This lid closes the top of the drone's 6.7 kg battery and carries its handle. Datum: the pack's centre on the collar's top face. The collar is 186 × 146 mm, with a tongue 102 mm wide that reaches y 134. Screws enter it from above at x ±76, y ±58. The power plug under the tongue has M4 threads at x ±37, y 115, and its pull must reach the handle. A fuse stud rises to z 13 at x 18, y 85. The fuse and the plug's two copper straps lie within x ±26, from y 24 to 124, and reach z 8.5. The handle's screws stand at x ±55.5, y 0. A snap-in button needs a 16 mm hole at y -32 in a 2.5 mm wall. Two hold-down arms, 16 mm wide, swing in at z 5.2 over x 0, y -67 and at z 7.2 over x 63, y 67. Their 4 mm pins reach 3.2 mm below the arms' undersides. Lithium cells lie below, rain and spray above. 3,000 a year.

So many heights and bosses in one cover call for injection moulding. PC-ABS V0 is tough enough for a handle and resists flame above the cells. The wall is 2.5 mm throughout, with 6° of draft on the outside.

The body is 27 mm high. Pockets lower its edge to z 5 and 7 where screws and hold-down arms need a seat. A cup of 4.2 mm bore, 3.4 mm deep, catches each arm's pin.

Over the tongue a flat nose is only 7 mm high, but a hump 62 mm wide and 21 mm high runs along its middle. It clears the fuse stud, the fuse and both straps, and it stiffens the nose like a box, so the plug's pull reaches the handle without bending a flat plate. The handle's screws bite into bosses that reach 11 mm below the roof. The sprue sits in the middle of the top, where the handle arches over its scar.

The model, in CadQuery:

```python
"""Battery lid."""

import cadquery as cq

DRAFT = 1
WALL = 2.5
CLEAR = {3: 3.4, 4: 4.5, 5: 5.5, 6: 6.6}
PILOT = {2.9: 2.3, 3.5: 2.8, 4.2: 3.3}  # for thread-forming screws
SEAL_SET = 0.5
DECK_T = 1.5
DECK_H = SEAL_SET + DECK_T
TURNBUTTON_Y = -196.5
FRONT_TURNBUTTON = (63, -27.5)  # pivot of the front hold-down arm; its y, TURNBUTTON_Y and BATTERY_Y count from the drone's centre
TURNBUTTON_LOCK_R, LOCK_CUP = 17.5, (4.2, 3.4)  # a sprung pin in each arm drops into a cup of the battery's lid
BATTERY_Y = -112
LID_W = 186
LID_D = 146
LID_H = 27
LID_SEAT = 5
LID_NOSE_W, LID_NOSE_Y, LID_LEDGE, LID_HUMP_W = 102, 134, LID_SEAT + DECK_H, 62
LID_SCREWS = [(x, y) for x in (-76, 76) for y in (-58, 58)]
BATTERY_HANDLE_SPAN, BATTERY_HANDLE_FOOT = 98, 13
PLUG_Y = 115
PLUG_SCREW_X = 37
BUTTON_Y, BUTTON_D = -32, 16
SIDES = (1, -1)


def bosses(points, z, d, length, draft=0):
    """Round solids from a height, up or down, which narrow by the draft."""
    return cq.Workplane("XY", origin=(0, 0, z)).pushPoints(points).circle(d / 2).extrude(length, taper=draft)


def pad(at, length, width, radius, amount, draft=DRAFT):
    """A rounded rectangle, extruded up or down with draft."""
    outline = cq.Sketch().rect(length, width).vertices().fillet(radius)
    return cq.Workplane("XY", origin=at).placeSketch(outline).extrude(amount, taper=draft)


LID_POCKETS = [(sx * 86, sy * 66, 42, 38, LID_SEAT) for sx in SIDES for sy in SIDES] + [(0, -72, 50, 38, LID_SEAT)] + [(s * 45, -74, 26, 26, 12) for s in SIDES]
LID_POCKETS += [(FRONT_TURNBUTTON[0] - 4, 74, 44, 34, LID_LEDGE)]
BATTERY_HANDLE_X = (BATTERY_HANDLE_SPAN + BATTERY_HANDLE_FOOT) / 2
LID_CUPS = [(0, TURNBUTTON_Y + TURNBUTTON_LOCK_R - BATTERY_Y, LID_SEAT), (FRONT_TURNBUTTON[0], FRONT_TURNBUTTON[1] - TURNBUTTON_LOCK_R - BATTERY_Y, LID_LEDGE)]


def battery_lid_body(inset):
    body = pad((0, 0, 0), LID_W - 2 * inset, LID_D - 2 * inset, 10 - inset, LID_H - inset, 6)
    body = body.faces(">Z").edges().chamfer(4 - 0.6 * inset)
    for wide, reach, high in ((LID_NOSE_W, LID_NOSE_Y, LID_LEDGE), (LID_HUMP_W, LID_NOSE_Y - 1, LID_H - 6)):  # the nose carries the plug's pull to the handle
        body = body.union(pad((0, reach / 2, 0), wide - 2 * inset, reach - 2 * inset, 10 - inset, high - inset, 6))
    for x, y, width, length, floor in LID_POCKETS:
        body = body.cut(pad((x, y, LID_H), width + 2 * inset, length + 2 * inset, 7 + inset, floor - inset - LID_H, 8))
    return body


def make_battery_lid():
    plug_screws = [(s * PLUG_SCREW_X, PLUG_Y) for s in SIDES]
    spots = [(s * BATTERY_HANDLE_X, 0) for s in SIDES]
    lid = (
        battery_lid_body(0)
        .cut(battery_lid_body(WALL))
        .union(bosses(LID_SCREWS, LID_SEAT - WALL, 7.6, WALL - LID_SEAT, DRAFT))
        .cut(bosses(LID_SCREWS, 0, 4, LID_SEAT, DRAFT))
        .union(bosses(plug_screws, LID_LEDGE - WALL, 9, WALL - LID_LEDGE, DRAFT))
        .cut(bosses(plug_screws, 0, CLEAR[4] + 0.2, LID_LEDGE, DRAFT))
        .union(bosses(spots, LID_H - WALL, 8.8, -11, DRAFT))
        .cut(bosses(spots, LID_H, PILOT[4.2] + 0.1, -(WALL + 11), 0.6))
        .cut(bosses([(0, BUTTON_Y)], LID_H, BUTTON_D, -WALL))
    )
    cup_d, cup_depth = LOCK_CUP
    for x, y, z in LID_CUPS:
        lid = lid.union(bosses([(x, y)], z, cup_d + 3.6, -(cup_depth + 1.4), DRAFT))
        lid = lid.cut(bosses([(x, y)], z, cup_d, -cup_depth, DRAFT))
    return lid


result = make_battery_lid()
```
